The idler wheel of a rubber track turns on two 6204 bearings (20 × 47 × 14). Design the fixed axle inside them.

All distances are from the wheel's middle, the same on both sides. The bearings occupy 13 to 27 mm. From there to 39 mm sits a cover with a 19.96 mm bore, pressed on; its nose holds the inner ring. The outer rings are not clamped, so the axle has to set the distance between the bearings.

The fork's cheeks stand from 39.2 to 49.2 mm. Each has an open slot 16.4 mm wide, with a round end of 10 mm radius that takes the load; a pin across the mouth keeps the axle in. The axle must not turn, or stand out beyond the cheeks.

The track pulls the wheel into the slots with up to 9.45 kN. Mud and water reach the ends. 120 a year.

The greatest bending lies between the bearings. Each cheek takes 4.7 kN, and its middle is 24.2 mm from the bearing's middle: 114 N m. On the 20 mm journal, with 785 mm³, that is 146 MPa. The axle stands still and sees no reversing stress, so C45 bar is strong enough without heat treatment.

I turn it from bright bar. The journals are 19.99 mm, which slides into the bearings and gives the covers about 0.03 mm of press. The middle is 25 mm in diameter and 26 mm long, and its shoulders set the inner rings apart.

Each end has two milled flats, 16 mm apart, which leave 0.2 mm a side in the slot and stop the axle from turning. They start at 38.5 mm, just inside the cheek's face, so the full round never jams in the slot. The axle is 97.4 mm long and ends 0.5 mm inside each cheek. Zinc plating, 8 µm thick, protects the ends. It adds 0.016 mm to the diameter, so I turn the journals to 19.974 mm, and they measure 19.99 mm once plated.

The part in FreeCAD (millimetres):

```python
"""Idler axle."""

import FreeCAD as App
import Part
from FreeCAD import Vector

SIDES = (-1, 1)
IDLER_HUB_L = 70
BEARING = (20, 47, 14)  # sealed ball bearing 6204-2RS: bore, outside, width
BEARING_DEEP = 8
JOURNAL_D = 19.99
AXLE_D = 25
LEAD_IN = 0.5
COVER_OUT = 4
AXLE_FLATS = 16
AXLE_SHORT, STACK_PLAY = 0.5, 0.2  # at each end: the axle stops this far inside the cheek's outer face, and the play between cover and cheek
THICK = 10


def bearing_span(hub_length):
    """From the middle of a hub to the inner face of a bearing."""
    return hub_length / 2 - BEARING_DEEP - BEARING[2]


def axle_ends(hub_length, plate):
    """From the middle of an axle to where its flats begin, and to its end; plate is the thickness that it lies in."""
    cover = hub_length / 2 + COVER_OUT
    return cover - AXLE_SHORT, cover + STACK_PLAY + plate - AXLE_SHORT


hub_length = IDLER_HUB_L
plate = THICK

flats, end = axle_ends(hub_length, plate)
span = bearing_span(hub_length)

axle = Part.makeCylinder(JOURNAL_D / 2, 2 * end, Vector(0, 0, -end))
axle = axle.makeChamfer(LEAD_IN, [e for e in axle.Edges if isinstance(e.Curve, Part.Circle)])
axle = axle.fuse(Part.makeCylinder(AXLE_D / 2, 2 * span, Vector(0, 0, -span))).removeSplitter()

size = Vector(AXLE_D, AXLE_D, 2 * (end - flats))
cutters = [
    Part.makeBox(size.x, size.y, size.z, Vector(a * (AXLE_FLATS + AXLE_D) / 2, 0, b * end) - size * 0.5)
    for a in SIDES
    for b in SIDES
]
axle = axle.cut(cutters).removeSplitter()

result = axle
Part.show(result)
```
